Twelve M5 × 0.8 set screws hold a current transformer on its busbars, and each needs an insulating foot between its end and the bar, 120,000 in a year. The foot presses on copper at up to 105 °C and 720 V with 800 N, and turns with the screw as it is tightened. With the thickest bars in place there are 9.8 mm between the bar and the screw's seat, and the screw's axis runs 4.5 mm above the face of the case.

With 9.8 mm of length and 4.5 mm of radius available, I make the foot 9.5 mm long and 8 mm across. It clears the case by 0.5 mm.

The floor is 4 mm thick, to insulate the screw from the bar and to take the thrust. Its flat end is 7.2 mm across inside a 0.4 mm edge radius: 800 N on 41 mm² is 20 MPa, which glass-filled polyamide carries when hot.

The other 5.5 mm is an M5 thread, nearly seven pitches, which shares the thrust with the floor. Thread lock must hold the cap on the screw: without it, friction on the bar can unscrew the cap when the screw is slackened, and leave bare steel facing the copper. A small countersink starts the screw. At 120,000 a year a tool with an unscrewing core pays, so the thread is moulded and nothing is tapped afterwards. A smooth, round cap would turn with the core instead of coming off it, so four half-round flutes run up its side from the mouth, each 1 mm wide, 0.5 mm deep and 5 mm long, by which the cavity holds it. They leave 0.9 mm of wall round the thread.

The part in OpenSCAD (millimetres):

```openscad
// Tip cap. Its end lies on z = 0. The moulded M5 thread and the floor share the screw's thrust.

$fn = 96;

RIB_DRAFT = 0.5;
THREAD = 5;
CAP_D = 8;
CAP_L = 9.5;
CAP_LEAD = 0.3;
CAP_R = 0.4;
CAP_FLOOR = 4;
FLUTE_R = 0.5;
FLUTE_L = 5;

ARC_STEPS = 16;

module cap() {
    // The side has its full diameter at z = CAP_R and narrows towards the mouth.
    arc_x = CAP_D / 2 - CAP_R / cos(RIB_DRAFT);
    top_r = CAP_D / 2 - (CAP_L - CAP_R) * tan(RIB_DRAFT);

    difference() {
        rotate_extrude()
            polygon(concat(
                [[0, 0]],
                [for (i = [0 : ARC_STEPS])
                    let (a = -90 + (90 + RIB_DRAFT) * i / ARC_STEPS)
                    [arc_x + CAP_R * cos(a), CAP_R + CAP_R * sin(a)]],
                [
                    [top_r, CAP_L],
                    [THREAD / 2 + CAP_LEAD, CAP_L],
                    [THREAD / 2, CAP_L - CAP_LEAD],
                    [THREAD / 2, CAP_FLOOR],
                    [0, CAP_FLOOR]
                ]
            ));
        // By four flutes the cavity holds the cap while the core unscrews. They widen towards the mouth.
        for (turn = [0 : 90 : 270])
            rotate([0, 0, turn])
                translate([top_r, 0, CAP_L])
                    cylinder(h = 2 * FLUTE_L, r1 = FLUTE_R - FLUTE_L * tan(RIB_DRAFT),
                             r2 = FLUTE_R + FLUTE_L * tan(RIB_DRAFT), center = true);
    }
}

cap();
```
